Inside the cabinet of a wafer grinder, this partition keeps splashes from the fluid bay away from the electrics, at each end of a cast-iron bed that is lowered in after the stand is welded. Measured from the stand's outer face and from the top of a cross tube 150 mm wide, a rail's underside lies 248 mm up, the bed's rough end 70 mm in and its rough underside 25 mm up, and the outer skin hangs 3 mm outside the stand. At one end a 5 mm plate that carries the mains switch meets the partition's face 53 to 58 mm in and 50 to 170 mm up; there is no other load, and 80 are needed a year.

The opening to be closed is L-shaped: low under the bed and tall beside its end. The partition follows it with a foot 150 mm long and 20 mm high and an upright 65 mm wide and 248 mm high.

It stays 5 mm from the bed, both below and at the end. These are unmachined cast faces, and the bed comes down past a partition that is already welded in. A tight fit would catch on it. The gap still stops splashes, which is all that is asked.

A flat piece of 2 mm DC01, laser-cut without a fold, is enough, since only the switch's plate leans on it. That plate meets the upright inside its 65 mm. Flat sheet also has no hand, so one cut part turned round serves both ends. It is welded to the cross tube and the rail, and coated with the stand.

The part in build123d (millimetres):

```python
"""Upper bulkhead. x counts from the machine's middle, so the stand's outer face lies at x = 595; y counts up from the cross tube's top."""

from build123d import *

WIDTH = 1200
FOOT_H = 125
CABINET_H = 800
DECK_Z = FOOT_H + CABINET_H  # where the hood meets the cabinet, over the floor
SHEET = 2
STAND_GAP = 5  # from the skin's outer face
LEG = (150, 100, 6)
TOP_TUBE = (60, 60, 6)
STAND_X = WIDTH / 2 - STAND_GAP
PAD = (70, 90, 20)
TOP_Z = DECK_Z - SHEET - TOP_TUBE[1] / 2
BULKHEAD_GAP = 5
BED = (1050, 580, 200)
BED_Z = 635


def block(xs, ys, zs, mode=Mode.ADD):
    with Locations((sum(xs) / 2, sum(ys) / 2, sum(zs) / 2)):
        Box(*(abs(b - a) for a, b in (xs, ys, zs)), mode=mode)


with BuildPart() as bulkhead:  # between bearer and top rail, round the bed's end
    block((STAND_X - LEG[0], STAND_X), (0, PAD[2]), (0, SHEET))
    block((BED[0] / 2 + BULKHEAD_GAP, STAND_X), (0, TOP_Z - TOP_TUBE[1] / 2 - BED_Z + PAD[2]), (0, SHEET))

result = bulkhead.part
```
